Between the last joint of a robot arm and its tool flange we need a housing that carries the load and hides a signal connector with its slack lead. All distances run outward from the joint's face, and angles anticlockwise as seen from the joint. The joint's own housing stands still behind that face, so ours starts 1 mm in front of it. The joint's output is a 62 mm disc whose outer face is at 9.5 mm. It has six M3 threads round its rim at 5.5 mm, at 30 degrees and every 60 from there, and a 4 mm pin at 0 degrees. A rubber band, 9.7 mm wide and 1.2 thick, will cover those screws flush at 71 mm diameter, from 0.3 to 10 mm. The flange's back is at 36 mm. It has a 24 mm pilot 3 mm long, M4 threads on a 40 mm circle at 20, 160, 200 and 340 degrees, and a 4 mm pin at 90. The M8 connector points out sideways at 255 degrees, 21 mm from the face, and has a flat shoulder 13 mm across. The arm's earth runs through the housing to the flange, metal on metal. Peak load is 35 Nm, in twist or bending. Output is 200 a year.

A round cup fits both neighbours, so this is turned from 6061-T6, 71 mm across and 35 mm long, then drilled, spot-faced, milled for the pin's slot and powder coated. Only the outside between rebate and back face is coated; all else is masked. A coat of 0.06 mm or more a side would jam the disc, which has about 0.04 mm of play, and would break the earth.

The open end is a socket for the 62 mm disc, which seats on a ledge at 9.5 mm. A rebate outside takes the rubber band, with six countersunk 3.4 mm holes under it. A slot lets the pin slide home and sets the angle.

Behind the ledge is a room 54 mm wide and 19.5 mm deep for the lead's slack. That leaves an 8.5 mm wall, enough for the connector's M8 thread. On the bare round, though, the connector's flat shoulder would touch on two short lines only, and gape by 0.6 mm at its sides. So it seats on a spot face round that thread, 14 mm across and 0.7 mm deep, which is masked with the thread. The 7.8 mm left there is still enough for the thread.

The floor is 7 mm thick, with a 24 mm hole for the pilot, four 4.5 mm screw holes and a reamed one for the pin. A twist of 35 Nm is 1.75 kN at the 20 mm radius. Four M4 screws at 4 kN hold about 2.4 kN by friction at 0.15, and the pin backs them up.

The part in CadQuery (millimetres):

```python
"""Tool body. z = 0 is the joint's face, and outward is -z."""

import math
import cadquery as cq

SEAM = 1
CLOCK_PIN = 4
PIN_PLAY = 0.02
BRANCH_D = 71
HUB_D, HUB_Z = 62, (-9.5, -1.5)
BAND_W, BAND_T = 9, 1.2
SEAM_SCREW_D, SEAM_SCREW_COUNT = 3, 6
TOOL_BODY = 36
TOOL_FLOOR, TOOL_PILOT, TOOL_SOCKET_Z, TOOL_SCREWS, TOOL_DOWEL = 29, 24, -21, (20, 160, 200, 340), (90,)
CLEAR = {3: 3.4, 4: 4.5}
BAND_R = BRANCH_D / 2 - BAND_T
SEAM_Z = sum(HUB_Z) / 2


def circle_of(pcd, angles):
    """Places on a bolt circle."""
    return [(pcd / 2 * math.cos(math.radians(a)), pcd / 2 * math.sin(math.radians(a))) for a in angles]


def socket_mouth():
    """Corners from the foot of the band's rebate, over the lip, to the hub's seat."""
    return [
        (BRANCH_D / 2, -SEAM - BAND_W),
        (BAND_R, -SEAM - BAND_W),
        (BAND_R, -SEAM),
        (HUB_D / 2 + 0.5, -SEAM),
        (HUB_D / 2, -SEAM - 0.5),
        (HUB_D / 2, HUB_Z[0]),
    ]


def radial_tool(profile, z):
    """Revolves corners (distance from the body's axis, radius) about a radial axis at height z."""
    return cq.Workplane("XZ", origin=(0, 0, z)).polyline(profile).close().revolve(360, (0, 0), (1, 0))


TOOL_SOCKET_ANGLE, TOOL_SOCKET_D, TOOL_SOCKET_DEPTH = 255, 8, 10
TOOL_ROOM_D, TOOL_SCREW_PCD = 54, 40
TOOL_SPOT_FACE = (14, 0.7)  # diameter and depth of the flat seat for the connector's shoulder


def tool_body_profile():
    r, room, pilot = BRANCH_D / 2, TOOL_ROOM_D / 2, TOOL_PILOT / 2
    return [
        (pilot + 0.4, -TOOL_BODY),
        (r - 1, -TOOL_BODY),
        (r, 1 - TOOL_BODY),
        *socket_mouth(),
        (room, HUB_Z[0]),
        (room, -TOOL_FLOOR),
        (pilot, -TOOL_FLOOR),
        (pilot, 0.4 - TOOL_BODY),
    ]


body = cq.Workplane("XZ").polyline(tool_body_profile()).close().revolve(360, (0, 0), (0, 1))

# The circle of screws under a seam's band.
screw_r = CLEAR[SEAM_SCREW_D] / 2
sink_r = round(2.24 * SEAM_SCREW_D + 2 * SEAM_SCREW_D * 0.07, 2) / 2
seam_hole = radial_tool(
    [
        (HUB_D / 2 - 1, 0),
        (BAND_R + 0.05, 0),
        (BAND_R + 0.05, sink_r + 0.05),
        (BAND_R - sink_r + screw_r, screw_r),
        (HUB_D / 2 - 1, screw_r),
    ],
    SEAM_Z,
)
for k in range(SEAM_SCREW_COUNT):
    angle = (180 + 360 * k) / SEAM_SCREW_COUNT
    body = body.cut(seam_hole.rotate((0, 0, 0), (0, 0, 1), angle))

# Screws and dowel through the floor
floor = cq.Workplane("XY", origin=(0, 0, -TOOL_BODY - 1))
floor_depth = TOOL_BODY - TOOL_FLOOR + 2
body = body.cut(
    floor.pushPoints(circle_of(TOOL_SCREW_PCD, TOOL_SCREWS)).circle(CLEAR[4] / 2).extrude(floor_depth)
)
body = body.cut(
    floor.pushPoints(circle_of(TOOL_SCREW_PCD, TOOL_DOWEL)).circle((CLOCK_PIN + PIN_PLAY) / 2).extrude(floor_depth)
)

# Threads stand at their major diameter.
outer_r = BRANCH_D / 2
socket = radial_tool(
    [
        (outer_r - TOOL_SOCKET_DEPTH, 0),
        (outer_r + 0.05, 0),
        (outer_r + 0.05, TOOL_SPOT_FACE[0] / 2),
        (outer_r - TOOL_SPOT_FACE[1], TOOL_SPOT_FACE[0] / 2),
        (outer_r - TOOL_SPOT_FACE[1], TOOL_SOCKET_D / 2),
        (outer_r - TOOL_SOCKET_DEPTH, TOOL_SOCKET_D / 2),
    ],
    TOOL_SOCKET_Z,
)
body = body.cut(socket.rotate((0, 0, 0), (0, 0, 1), TOOL_SOCKET_ANGLE))

# The slot under the band, in which the seam's pin slides home.
pin_slot_floor = SEAM_Z - CLOCK_PIN / 2 - 0.5
pin_slot = cq.Workplane("XY", origin=(HUB_D / 2 - 1, 0, pin_slot_floor)).box(
    BAND_R + 0.5 - (HUB_D / 2 - 1), CLOCK_PIN + PIN_PLAY, -pin_slot_floor, centered=(False, True, False)
)

result = body.cut(pin_slot)
```
